A grease cylinder tensions each track of our carrier, and its barrel pushes the idler forward through a spring. Measure from the barrel's open mouth.

A fixed ram, 44.95 mm across with its chrome, reaches 100 mm in when the track is tight and 150 mm when it is let back; grease arrives through the ram. Seal and wiper are both 45 x 55 x 7. The spring, 72 mm inside, presses back on a loose ring 10 mm thick with a 67 mm bore, whose rear face lies at 12 mm. An M20 x 70 bolt with a 3 mm washer and a 40 mm sleeve, 27 outside, enters the far end on the axis. That end, at 230 mm, also stops the fork when the spring gives.

Force peaks at 43 kN, so the grease reaches 270 bar. Mud is all round. 200 barrels a year.

Everything here is round and on one axis, so I turn it from C45 bar, which leaves a solid bottom with no weld under pressure. It is zinc plated, with the bore masked.

The body is 66 mm outside, which lets the ring slide over it and clears the spring by 3 mm. An 80 mm collar, 12 long, takes the ring. The bore is 150 deep, so the ram itself ends the let-back travel.

The wiper sits in the mouth and the seal in a groove from 19 to 27 mm. The wall is thinnest there, 5.5 mm. The walls are thick for their radius, so I take Lamé's formula: 27 MPa × (33² + 27.5²) / (33² − 27.5²) = 150 MPa at the groove's floor if pressure fills the groove. The plain bore sees about 74 MPa.

The bolt reaches 27 mm into 40 mm of thread. Between the bore and the drill's tip 27 mm of steel remains, so grease can't reach the thread.

CAD program (OpenSCAD, mm):

```openscad
// Cylinder barrel. Its mouth, with the wiper's seat, is z = 0.

$fn = 96;

PITCH = 2.5;  // M20, ISO 261 coarse thread
TENSION = 50;
RECOIL = 20;
TIE_BOLT = 20;
RAM_X = 186;
RAM_L = 194;
BARREL_X = 280;
BARREL_D = 66;
BARREL_BORE = 45;
BARREL_COLLAR = [80, 12];
ROD_SEAL = [45, 55, 7];
ROD_SEAL_AT = 19;
ROD_SEAL_GROOVE = 8;
SEAT_T = 10;
SPRING_L = 228;
SEAT_X = BARREL_X + BARREL_COLLAR[1];
YOKE_X = SEAT_X + SEAT_T + SPRING_L;
BARREL_L = YOKE_X - RECOIL - BARREL_X;
BARREL_DEEP = RAM_X + RAM_L + TENSION - BARREL_X;

TIE_TAP = 40;
TIE_DRILL = 50;

collar = BARREL_COLLAR[0] / 2;
neck = BARREL_COLLAR[1];
core = (TIE_BOLT - PITCH) / 2;
bore = BARREL_BORE / 2;
groove = ROD_SEAL[1] / 2;

module ring_section(bore, outside, low, high) {
    translate([bore / 2, low])
        square([(outside - bore) / 2, high - low]);
}

module barrel() {
    rotate_extrude()
        difference() {
            polygon([
                [0, BARREL_DEEP],
                [bore, BARREL_DEEP],
                [bore, ROD_SEAL[2] + 1],
                [bore + 1, ROD_SEAL[2]],
                [groove, ROD_SEAL[2]],
                [groove, 0.5],
                [groove + 0.5, 0],
                [collar - 1, 0],
                [collar, 1],
                [collar, neck],
                [BARREL_D / 2, neck],
                [BARREL_D / 2, BARREL_L - 2],
                [BARREL_D / 2 - 2, BARREL_L],
                [TIE_BOLT / 2, BARREL_L],
                [TIE_BOLT / 2, BARREL_L - TIE_TAP],
                [core, BARREL_L - TIE_TAP],
                [core, BARREL_L - TIE_DRILL],
                [0, BARREL_L - TIE_DRILL - 3]
            ]);
            ring_section(BARREL_BORE - 1, ROD_SEAL[1], ROD_SEAL_AT, ROD_SEAL_AT + ROD_SEAL_GROOVE);
        }
}

barrel();
```
